This end piece joins a robot's arm tube to a joint housing. It is fitted after wires have been led through it, so only the outside can be reached.

- Datum z = 0: floor of the housing's seat, Ø110 and 6 mm deep.
- Twelve M5 × 15 hexagon screws already stand in the seat on a Ø95 circle, at 9° and every 30°. Heads are 8 mm across flats and 3.5 mm high, on Ø9 × 1 washers. An open spanner must reach them from the side.
- An M3 screw comes in radially through the seat's rim at 0°, z = 3, to stop rotation.
- A ring (bore 110.3, width 5) and a rubber band (bore 107.8, width 6) later cover the spanner's opening, up to z = 17. The ring must slide clear of it first.
- Tube: Ø86, bored Ø80 for 29 mm, from z = 26. Two opposite Ø6.02 pin holes lie 14 mm from its end, at ±90°.
- Outside at most Ø115; Ø60 free for wires.
- 207 N m peak, bending or torsion. 400 a year.

Because the screws are in place first, the disc must pass over their heads. It has twelve Ø10.5 entries, each leading into a 5.5 mm slot that runs 12° round the circle. The heads measure 9.2 mm over their corners and pass; a twist then brings the slots under the washers. A radial hole takes the M3 screw.

The disc is 6.5 mm thick, which leaves 7.5 mm of each screw in its thread. Behind it a Ø80 neck opens a 5.5 mm gap for the spanner; head and washer fill 4.5 mm of that. A Ø110 land then seats the band, and holds the ring while the gap is bare.

The spigot, Ø79.85 × 28 mm, is bonded into the tube, with two Ø5.98 holes for press-fit pins. Its 3.5 mm wall is the weakest full section: 207 N m over 15,300 mm³ is 13.5 MPa. Turning from hollow 6061 bar saves cutting out the Ø67 bore. The keyholes are milled, and the part is anodised.

The model, in CadQuery:

```python
"""Upper arm flange."""

import math
import cadquery as cq

CLEAR = 5.5  # ISO 273, medium
BAYONET_PLAY = 0.1
LEAD_IN = 0.4

port = 115
# Bayonet coupling
rim = 6
register = 110
disc, gap, neck = 6.5, 5.5, 80
bolt_circle, keyhole = 95, 10.5
locator, locator_length = 3, 6

RIB_PITCH, TWIST = 30, 12  # degrees: between the port's ribs, and of the bayonet
SLIDING_RING, BAND = 5, 6  # widths; pushed back onto the band's seat, the ring bares the whole spanner gap
DOWEL = 6
UPPER_TUBE = 86
SEAT_WALL = 3
SPIGOT = 28
BOND = 0.15
UPPER_COLLAR = 26

bolts = range(9, 360, RIB_PITCH)


def polar(radius, degrees):
    return radius * math.cos(math.radians(degrees)), radius * math.sin(math.radians(degrees))


# The end of an arm tube: a keyhole disc, the spanner gap, the seat of ring and band, and a spigot for bonding.
spigot = (UPPER_TUBE - 2 * SEAT_WALL - BOND) / 2  # radius
spigot_bore = spigot - 3.5
bore = (neck - 13) / 2
disc_radius = (register - BAYONET_PLAY) / 2
band = rim + SLIDING_RING + BAND
top = UPPER_COLLAR + SPIGOT

flange = (
    cq.Workplane("XZ")
    .polyline([
        (bore, 1),
        (bore + 1, 0),
        (disc_radius - LEAD_IN, 0),
        (disc_radius, LEAD_IN),
        (disc_radius, disc),
        (neck / 2, disc),
        (neck / 2, disc + gap),
        (register / 2, disc + gap),
        (register / 2, band),
        (port / 2, band),
        (port / 2, (band + UPPER_COLLAR) / 2),
        (UPPER_TUBE / 2, UPPER_COLLAR),
        (spigot, UPPER_COLLAR),
        (spigot, top - 1),
        (spigot - 1, top),
        (spigot_bore + 0.5, top),
        (spigot_bore, top - 0.5),
        (spigot_bore, UPPER_COLLAR),
        (bore + 1, UPPER_COLLAR),
        (bore, UPPER_COLLAR - 1),
    ])
    .close()
    .revolve(360, (0, 0, 0), (0, 1, 0))
)

# The turning half of a bayonet
inner, outer = (bolt_circle - CLEAR) / 2, (bolt_circle + CLEAR) / 2
slot = (
    cq.Workplane("XY")
    .moveTo(*polar(inner, 0))
    .threePointArc(polar(inner, TWIST / 2), polar(inner, TWIST))
    .lineTo(*polar(outer, TWIST))  # ends within the keyhole
    .threePointArc(polar(outer, TWIST / 2), polar(outer, 0))
    .threePointArc((bolt_circle / 2, -CLEAR / 2), polar(inner, 0))
    .close()
    .extrude(disc)
)
head = cq.Workplane("XY").moveTo(*polar(bolt_circle / 2, TWIST)).circle(keyhole / 2).extrude(disc)
cutter = slot.union(head)
for angle in bolts:
    flange = flange.cut(cutter.rotate((0, 0, 0), (0, 0, 1), angle))

locator_hole = (
    cq.Workplane("YZ", origin=(register / 2, 0, rim / 2))
    .circle(locator / 2)
    .extrude(-locator_length)
)

# Two opposite holes along y
pin_holes = (
    cq.Workplane("XZ", origin=(0, 0, UPPER_COLLAR + SPIGOT / 2))
    .circle((DOWEL - 0.02) / 2)
    .extrude(UPPER_TUBE / 2, both=True)
)

result = flange.cut(locator_hole).cut(pin_holes)
```
